Design the swinging handle frame for a pool cleaner that is lifted out of the water by one hand. Take the pivot axis as datum, with its middle on the centre of a round outlet cap.

- The cap's wall runs from radius 37.8 to 41.2 mm at the axis, and its two opposite slots can be made to suit the handle. A 3 mm wide rubber ring sits on each end just inside the wall.
- A nozzle of 29.8 mm radius stands inside the cap.
- The cap stands in a well of 49.5 mm radius, and its top is 28.5 mm above the axis.
- A soft grip, 62 mm long and 15 mm thick, is moulded round the top. Fingers need at least 30 mm under it.
- Load: 150 N upward, spread along the grip.
- Chlorinated water and sun. 5,000 a year.

One bent rod does the whole job: two inturned ends as pivots, two legs and a straight top. I bend it in one plane from 5 mm stainless 316, which stands pool water and needs no paint.

The top's axis lies 70 mm above the pivots. With the grip's 7.5 mm radius, that leaves 70 - 7.5 - 28.5 = 34 mm for fingers. The straight top is 64 mm long, just enough for the grip.

Each end carries 75 N at a radius of 41 mm. With the load spread over 62 mm, the middle sees 75 x (41 - 15.5) = 1,910 N mm, or 156 MPa in a 5 mm rod. A 4 mm rod would see 304 MPa and bend for good.

The foot bends have a 5 mm radius, which keeps the legs 1 mm inside the well. The legs lean in by 6 degrees. The ends stop at 33.5 mm, past the rings and clear of the nozzle.

The part in FreeCAD (millimetres):

```python
"""Handle bail."""

import math

import FreeCAD as App
import Part
from FreeCAD import Vector

CAP_R = 41
BAIL_D = 5
BAIL_H = 70
BAIL_END, BAIL_FOOT_R, BAIL_TOP_R, BAIL_SLANT = 7.5, 5, 8, 6
BAIL_TURN = 90 + BAIL_SLANT
BAIL_LEG = (BAIL_H - BAIL_FOOT_R * (1 - math.cos(math.radians(BAIL_TURN))) - BAIL_TOP_R * (1 + math.cos(math.radians(BAIL_TURN)))) / math.sin(math.radians(BAIL_TURN))
BAIL_TOP = 2 * (CAP_R + (BAIL_FOOT_R - BAIL_TOP_R) * math.sin(math.radians(BAIL_TURN)) + BAIL_LEG * math.cos(math.radians(BAIL_TURN)))


def make_handle_bail():
    """Lies in the xy plane, with its pivots on the x axis."""
    start = Vector(CAP_R - BAIL_END, 0, 0)
    end = Vector(CAP_R, 0, 0)
    path = [Part.LineSegment(start, end).toShape()]
    heading = 0
    for radius, angle, length in ((BAIL_FOOT_R, BAIL_TURN, BAIL_LEG), (BAIL_TOP_R, 180 - BAIL_TURN, BAIL_TOP), (BAIL_TOP_R, 180 - BAIL_TURN, BAIL_LEG), (BAIL_FOOT_R, BAIL_TURN, BAIL_END)):
        a = math.radians(heading)
        mid = math.radians(heading + angle / 2)
        heading += angle
        b = math.radians(heading)
        center = end + Vector(-math.sin(a), math.cos(a), 0) * radius
        bend_mid = center + Vector(math.sin(mid), -math.cos(mid), 0) * radius
        bend_end = center + Vector(math.sin(b), -math.cos(b), 0) * radius
        path.append(Part.Arc(end, bend_mid, bend_end).toShape())
        end = bend_end + Vector(math.cos(b), math.sin(b), 0) * length
        path.append(Part.LineSegment(bend_end, end).toShape())
    profile = Part.Wire(Part.Circle(start, Vector(1, 0, 0), BAIL_D / 2).toShape())
    return Part.Wire(path).makePipeShell([profile], True, False)


result = make_handle_bail()
Part.show(result)
```
